- The dark, glossy front of a small drone's camera head. It fills two openings in a frame, and the lens must see out undimmed.
- Datum: tilt axis of the head; x across, z up, depth measured forward.
- Frame: depth 12.3 to 13.3, glued to the case behind it. Upper opening (−4.7, 2.9), (11.2, 2.9), (11.2, 7.2), (−3, 7.2). Lower opening (−8.6, −5.7), (−7.3, −7.2), (11.2, −7.2), (11.2, 1.9), (−5.3, 1.9). Corners rounded at 0.4 to 0.6.
- Case mouth behind the frame: 22.8 x 14.6 mm, centred, its corner at −x, −z cut off at 45°.
- Lens: centre (1.5, −1.3), 4.2 across, tip at depth 13.0; its 6.5 mm barrel ends at depth 10.8.
- The head may be laid or knocked on its face. No other load.
- 200,000 a year.

Two loose panes would have to be glued in one by one, so I join them with a plate behind the frame. The plate is 1 mm thick and has 0.15 mm of room in the case mouth. It gives the glue a face up to 8 mm wide at the −x end and a 1 mm strip between the openings. Glue goes only there: at +x the frame overlaps the plate by just 0.05 mm, and at the top and bottom not at all. The panes rise 1 mm from it, fill the openings with 0.1 mm of room and end level with the frame. The step between them locates the piece.

The material is smoked acrylic, moulded, because it comes out of the tool glossy. Smoked plastic in front of the lens would cost light, so the lens passes through a 4.4 mm hole. The plate's back at depth 11.3 stays 0.5 mm clear of the barrel.

Each pane is dished by 0.6 mm inside a narrow rim. If the head lies on its face, the frame and the rims touch first. The dished surface stays off the table, and so does the lens tip, 0.3 mm behind the front.

The part in FreeCAD (millimetres):

```python
"""Camera window."""

import math
import FreeCAD as App
import Part
from FreeCAD import Vector

WALL = 1.1
THIN = 1.0  # thickness of the plate, and rise of the panes from it
DRAFT = 1.0
FACE = [(-12.5, 8.4, 1.2), (-12.5, -3.9, 1.5), (-8, -8.4, 1.5), (12.5, -8.4, 1.2), (12.5, 8.4, 1.2)]
FACE_Y = -12.3
PANES = [[(-4.7, 2.9, 0.4), (11.2, 2.9, 0.4), (11.2, 7.2, 0.6), (-3, 7.2, 0.4)],
         [(-8.6, -5.7, 0.4), (-7.3, -7.2, 0.4), (11.2, -7.2, 0.6), (11.2, 1.9, 0.4), (-5.3, 1.9, 0.4)]]
LENS_X, LENS_Z, LENS_D = 1.5, -1.3, 4.2
FRONT = App.Placement(Vector(0, 0, 0), App.Rotation(Vector(1, 0, 0), 90))  # sketches in (x, z); heights run toward the nose


def corners_of(points):
    """Each corner with its radius and the directions of the sides that meet there."""
    at = [Vector(p[0], p[1], 0) for p in points]
    return [(b, p[2] if len(p) > 2 else 0, (b - a).normalize(), (c - b).normalize())
            for p, a, b, c in zip(points, at[-1:] + at, at, at[1:] + at[:1])]


def inset(points, by):
    """The outline moved inward."""
    hand = math.copysign(1, sum(a[0] * b[1] - b[0] * a[1] for a, b in zip(points, points[1:] + points[:1])))
    moved = []
    for at, r, before, after in corners_of(points):
        p = at + Vector(0, 0, hand).cross(before + after) * (by / (1 + before.dot(after)))
        moved.append((p.x, p.y, r and max(r - by * math.copysign(1, hand * before.cross(after).z), 0.15)))
    return moved


def sketch(points, height=0):
    """A polygon with rounded corners."""
    up = Vector(0, 0, height)
    runs = []
    for at, r, before, after in corners_of(points):
        at = at + up
        if r:
            half = math.acos(min(before.dot(after), 1)) / 2
            reach = r * math.tan(half)
            middle = at + (after - before).normalize() * (r / math.cos(half) - r)
            runs.append((at - before * reach, middle, at + after * reach))
        else:
            runs.append((at,))
    edges = []
    for run, following in zip(runs, runs[1:] + runs[:1]):
        if len(run) == 3:
            edges.append(Part.Arc(*run).toShape())
        edges.append(Part.LineSegment(run[-1], following[0]).toShape())
    return Part.Wire(edges)


def slope(length, draft):
    return abs(length) * math.tan(math.radians(draft))


def drafted(points, z0, z1, draft=DRAFT):
    """An outline at z0 that narrows by its draft on the way to z1."""
    return Part.makeLoft([sketch(points, z0), sketch(inset(points, slope(z1 - z0, draft)), z1)], True, True)


def make_camera_window():
    plate = sketch(inset(FACE, WALL + 0.15), -FACE_Y - THIN)
    window = Part.Face(plate).extrude(Vector(0, 0, THIN))
    for pane in PANES:
        window = window.fuse(drafted(inset(pane, 0.1), -FACE_Y, -FACE_Y + THIN))
        window = window.cut(drafted(inset([p[:2] for p in pane], 0.5), -FACE_Y + THIN, -FACE_Y + 0.4, 50))
    window = window.cut(Part.makeCylinder((LENS_D + 0.2) / 2, 2 * THIN, Vector(LENS_X, LENS_Z, -FACE_Y - THIN)))
    return window.removeSplitter().transformed(FRONT.toMatrix())


result = make_camera_window()
Part.show(result)
```
